A depth sensor looks forward out of a robot's mast. Please design a brow that shades its opening from ceiling lights and matches the white covers.

Measure x forward from the mast's middle, y from the robot's centreline and z from the floor. The mast's end face is a 3 mm plastic wall. It stands at x = 126 where y = 122, and falls back by 1.3° toward y = 282. Its vertical corners are rounded, 48 mm at the low-y side and 16 mm at the other. The opening is 30 mm wide and 22 mm high, centred at y = 243, z = 1,377. The sensor's eye lies at x = 123.5 and sees 39° upward; keep that clear.

The wall can be reached from inside before the cover is fitted. People may lean on the mast with 120 N. We need 200 a year.

The brow has to follow a leaning face and two different corners, and is hollow. At 200 a year that suits sintered nylon, painted white, with no tool.

It runs across the whole face, about 157 mm, and stands about 16 mm out. Its underside is 1 mm above the opening. Seen from the eye, its lowest edge lies about 46° up, outside the 39° field.

Walls are about 2 mm. Two 9 mm bosses with 2.3 mm pilot holes take tapping screws from inside the mast, so none shows. A push from in front presses the brow onto the wall and doesn't load the screws.

Where the ridge runs out against the mast it would end in a feather edge, which doesn't sinter. I cut it off blunt, 24 mm round the large corner and 10 mm round the small one, and trim the top to a land of about 1 mm at the corners and 1.6 mm along the face.

If the hollow ran on through the cut at the large corner, a slot about 3 mm wide and 16 mm high would show there and gather dirt. So the hollow stops 2 mm short of that cut, which leaves an end wall.

The part in CadQuery (millimetres):

```python
"""Front mast brow. Here x runs backward from the mast's middle, so the brow lies at negative x; y and z are the brief's."""

import math
import cadquery as cq

WALL = 3
BROW = [(-11, -1), (-10, 11), (-7, 16), (-3, 17), (2, 14), (20, -1)]  # height, how far it stands out
BROW_CORE = [(-8.5, -3), (-8, 10), (-5.5, 14), (-3, 15), (1, 12), (19, -3)]
MAST_HALF, MAST_IN, MAST_OUT, LOWER_OUT = 126, 115, 282.5, 280.5
MAST_R_IN = 48
MAST_R_OUT = 16
MAST_RIDGE = 3
DRAFT = 1.3
MAST_SPLIT = 855
MAST_TOP = 1778
MAST_BROW_Z = 1400
MAST_BROW_WRAP = (24, 10)  # how far it reaches round the inner and the outer corner, to blunt ends instead of feather edges
MAST_BROW_EDGE = [(120, 11), (140, 14), (268, 17), (280, 14)]  # y, height of its upper edge, which keeps a land of about 1 mm at the corners and 1.6 mm along the face
PILOT = 2.3


def slope(degrees):
    return math.tan(math.radians(degrees))


def block(x, y, z):
    size = [abs(b - a) for a, b in (x, y, z)]
    return cq.Workplane("XY", origin=(min(x), min(y), min(z))).box(*size, centered=False)


def mast():
    """The mast's upper cover as a solid block."""
    inner = (MAST_HALF, MAST_IN + MAST_HALF * slope(MAST_RIDGE))
    x = inner[0] - (LOWER_OUT - inner[1]) * slope(DRAFT)
    outer = (x, MAST_OUT - x * slope(DRAFT))
    middle = (MAST_IN + MAST_OUT) / 2
    return (
        cq.Workplane("XY", origin=(0, 0, MAST_SPLIT))
        .polyline([(0, MAST_IN), inner, outer, (0, MAST_OUT), (-outer[0], outer[1]), (-inner[0], inner[1])])
        .close()
        .extrude(MAST_TOP - MAST_SPLIT)
        .edges("|Z")
        .filter(lambda e: abs(e.Center().x) > 1 and e.Center().y < middle)
        .fillet(MAST_R_IN)
        .edges("|Z")
        .filter(lambda e: abs(e.Center().x) > 1 and e.Center().y > middle)
        .fillet(MAST_R_OUT)
    )


def screw_holes(d, depth, lead=1):
    """Cylinders square to the mast's front wall, from its inner side outward."""
    holes = cq.Workplane("XY")
    for y in (180, 215):
        x = MAST_HALF - (y - MAST_IN - MAST_HALF * slope(MAST_RIDGE)) * slope(DRAFT)
        wall = cq.Plane((-x, y, MAST_BROW_Z - 2), (-slope(DRAFT), -1, 0), (-1, slope(DRAFT), 0))
        holes = holes.add(
            cq.Workplane(wall).workplane(offset=-WALL - lead).circle(d / 2).extrude(depth + lead)
        )
    return holes.combine()


def ridge(section, z, wall_x, y0, y1, r0, r1, sag):
    """A ridge on a wall that faces -x."""
    sections = []
    for dz, out in section:
        x = wall_x - out
        level = (
            cq.Workplane("XY", origin=(0, 0, z + dz))
            .moveTo(x + sag, y0)
            .threePointArc((x, (y0 + y1) / 2), (x + sag, y1))
            .lineTo(wall_x + 70, y1)
            .lineTo(wall_x + 70, y0)
            .close()
            .val()
        )
        for y, r in ((y0, r0), (y1, r1)):
            corner = cq.selectors.NearestToPointSelector((x, y, z + dz)).filter(level.Vertices())
            level = level.fillet2D(r, corner)
        sections.append(level)
    return cq.Workplane(obj=cq.Solid.makeLoft(sections, True))


def brow(z, wall_x, y0, y1, r0, r1, sag):
    """A hollow ridge with a boss for each screw."""
    core = (
        ridge(BROW_CORE, z, wall_x, y0 + 2, y1 - 2, r0 - 2, r1 - 2, sag)
        .cut(screw_holes(9, 30))
        .cut(block((MAST_BROW_WRAP[0] - 2 - MAST_HALF, 0), (MAST_IN, (MAST_IN + MAST_OUT) / 2), (MAST_SPLIT, MAST_TOP)))  # the hollow stops 2 mm short of the blunt end at the inner corner
    )
    return ridge(BROW, z, wall_x, y0, y1, r0, r1, sag).cut(core)


piece = brow(MAST_BROW_Z, 3 - MAST_HALF, MAST_IN + 5, LOWER_OUT - 2, MAST_R_IN, 14, 0.5).cut(mast())
for wrap, y in zip(MAST_BROW_WRAP, (MAST_IN, MAST_OUT)):
    piece = piece.cut(block((wrap - MAST_HALF, 0), (y, (MAST_IN + MAST_OUT) / 2), (MAST_SPLIT, MAST_TOP)))

above = (
    cq.Workplane("YZ", origin=(-2 * MAST_HALF, 0, 0))
    .polyline([(y, MAST_BROW_Z + dz) for y, dz in MAST_BROW_EDGE] + [(MAST_OUT, MAST_TOP), (MAST_IN, MAST_TOP)])
    .close()
    .extrude(2 * MAST_HALF)
)
result = piece.cut(above).cut(screw_holes(PILOT, 11))
```
